A rear axle rocks ±8° about a lengthwise axis, on a trunnion at each end of its housing. The bearing between trunnion and bearer is wanted.

- Trunnion: 159.85 mm in diameter, with a shoulder of 220 mm.
- Bearer: 60 mm thick, bored 180 mm, with a grease nipple at its lowest point that opens into the middle of the bore.
- Gap between the bearer's face and the shoulder: 5 mm.
- Radial load: 100 kN, bumps included.
- End load: up to 35 kN, when the axle drives the rig.
- Slow, small movements in mud and water. Greased by hand.
- Two per rig, 80 a year.

Small rocking movements under load never build an oil film, so I choose phosphor bronze with grease. The pressure is modest: 100,000 / (160 × 60) = 10 MPa, or 13 MPa with the grease grooves.

End load needs a face too, so the bush has a flange of 200 mm, inside the shoulder's 220. It is 4.75 mm thick and leaves 0.25 mm in the 5 mm gap. At 35 kN it sees about 3 MPa.

It is turned from bronze tube, which saves boring out a 160 mm core. The outside is 180.08 mm for a press fit, with a slight taper at the leading end. Pressing closes the bore by about 0.06, so I turn it to 160.06. That leaves 0.15 mm of play on the trunnion.

A 5 mm hole through the wall, half way along, meets the bearer's grease drilling.

In a plain bore the loaded side would run dry. The rig's weight bears on the top of the bore, the grease comes in at the bottom, 250 mm away round the bore, and ±8° of rocking moves it only 11 mm each way, so it would leave at the ends before it got there. So a groove 6 mm wide and 2.5 mm deep runs all round, through the hole. It feeds seven lengthwise grooves, 5 mm wide and 2 mm deep, which are milled with an angle head. They lie 15° apart across the top, and the axle rocks 16° from end to end, so all of the loaded surface passes a groove. They end 8 mm inside the bearer's faces, to hold the grease in.

The grooves take about 2,100 of the 9,600 mm² that bear the load. The pressure rises to 100,000 / 7,500 = 13 MPa, which is still modest.

CAD program (FreeCAD, mm):

```python
"""Trunnion bush."""

import FreeCAD as App
import Part
from FreeCAD import Vector

PRESS, CLOSE = 0.08, 0.06  # interference of a bush, and how far that closes its bore
GREASE_WAY = 5
RING_W, RING_DEPTH = 6, 2.5  # the groove round the bore, through the grease hole
GROOVE_DEPTH, GROOVE_END = 2, 8  # lengthwise grooves, and how far inside the bearer's faces they end
GROOVE_ANGLES = range(135, 226, 15)  # across the loaded top, counted from the grease hole at the bottom
THRUST = 5  # room for a bush's flange
BUSH_WALL = 10
TRUNNION_D = 160
BEARER_T = 60


def turned(*profile):
    """Revolves a profile of (radius, length) corners."""
    points = [Vector(x, 0, z) for x, z in profile]
    face = Part.Face(Part.makePolygon(points + points[:1]))
    return face.revolve(Vector(0, 0, 0), Vector(0, 0, 1), 360)


def slot(length, width, depth, z):
    """An upright slot with round ends, centred on height z, from the axis out along x."""
    w = width / 2
    low, high = z - length / 2 + w, z + length / 2 - w
    a, b = Vector(0, -w, low), Vector(0, w, low)
    c, d = Vector(0, w, high), Vector(0, -w, high)
    wire = Part.Wire([
        Part.Arc(a, Vector(0, 0, low - w), b).toShape(),
        Part.LineSegment(b, c).toShape(),
        Part.Arc(c, Vector(0, 0, high + w), d).toShape(),
        Part.LineSegment(d, a).toShape(),
    ])
    return Part.Face(wire).extrude(Vector(depth, 0, 0))


bore = TRUNNION_D
outside = TRUNNION_D + 2 * BUSH_WALL
length = BEARER_T

r, seat, flange = (bore + CLOSE) / 2, (outside + PRESS) / 2, THRUST - 0.25
p = turned((r + 1, -length), (seat - 0.5, -length), (seat, 1.5 - length), (seat, 0), (outside / 2 + 10, 0), (outside / 2 + 10, flange), (r + 1, flange), (r, flange - 1), (r, 1 - length))

# takes the grease round to the top
p = p.cut(Part.makeCylinder(r + RING_DEPTH, RING_W, Vector(0, 0, -length / 2 - RING_W / 2)))
p = p.cut(Part.makeCylinder(GREASE_WAY / 2, seat, Vector(0, 0, -length / 2), Vector(1, 0, 0)))

groove = slot(length - 2 * GROOVE_END, GREASE_WAY, r + GROOVE_DEPTH, -length / 2)
for angle in GROOVE_ANGLES:
    p = p.cut(groove.rotated(Vector(0, 0, 0), Vector(0, 0, 1), angle))

result = p
Part.show(result)
```
